An installer needs to let air out of a hot-water pump at its tail and, with the closure taken right out, reach the shaft behind it. The port is an M10 × 1 thread in a stainless nose of 19.9 mm diameter; from the nose's end face, a 16.4 mm counterbore is 1.6 mm deep, the thread runs on to 12.3 mm where a bearing begins, and the shaft's end turns 14 mm down. An O-ring of 11 mm bore and 2 mm cord seals the counterbore against 10 bar at 110 °C and should not get lost when the port is opened; 100,000 pumps a year.

Brass C360 turns quickly from bar and does not seize in a stainless thread, which matters for a screw that may stay shut for years. It is nickel plated.

The 19.5 mm head seats metal to metal on the nose. That stop leaves 1.6 mm for the 2 mm cord, a 20% squeeze however hard the plug is tightened. Pressure lifts it with only 1.0 × π × 8.2² = 211 N.

The ring is stretched on an 11.4 mm shoulder under the head, so it comes out with the plug. The shoulder is 1.4 mm long and stays off the counterbore's floor. An 8.4 mm relief separates it from the thread.

The shank is 12 mm long and ends 0.3 mm short of the bearing. At 1 mm pitch, less than half a turn takes the squeeze off the ring and lets air past. A slot 2 mm wide and 2 mm deep takes a screwdriver.

CAD program (OpenSCAD, mm):

```openscad
// Vent plug. Its O-ring is stretched on the shoulder, and comes out with it.

$fn = 96;

TAIL_D = 20;
PLUG_THREAD = 10;
PLUG_L = 12;
PLUG_HEAD = 4;
PLUG_D = 19.5;
PLUG_SLOT_W = 2;
PLUG_SLOT_DEPTH = 2;
PLUG_RELIEF = [8.4, 2];       // diameter, length
PLUG_SHOULDER = [11.4, 1.4];  // diameter, length
eps = 0.01;

r = PLUG_THREAD / 2;
neck = PLUG_RELIEF[0] / 2;
head = PLUG_D / 2;
shoulder = PLUG_SHOULDER[0];
drop = PLUG_SHOULDER[1];

// An outline of (r, z), revolved about z.
module turned(points) {
    rotate_extrude()
        polygon(points);
}

module plug() {
    difference() {
        turned([
            [0, -PLUG_L],
            [r - 0.7, -PLUG_L],
            [r, 0.7 - PLUG_L],
            [r, -drop - PLUG_RELIEF[1]],
            [neck, -drop - PLUG_RELIEF[1]],
            [neck, -drop],
            [shoulder / 2, -drop],
            [shoulder / 2, 0],
            [head, 0],
            [head, PLUG_HEAD],
            [0, PLUG_HEAD]
        ]);
        translate([-TAIL_D / 2, -PLUG_SLOT_W / 2, PLUG_HEAD - PLUG_SLOT_DEPTH])
            cube([TAIL_D, PLUG_SLOT_W, PLUG_SLOT_DEPTH + eps]);
    }
}

plug();
```
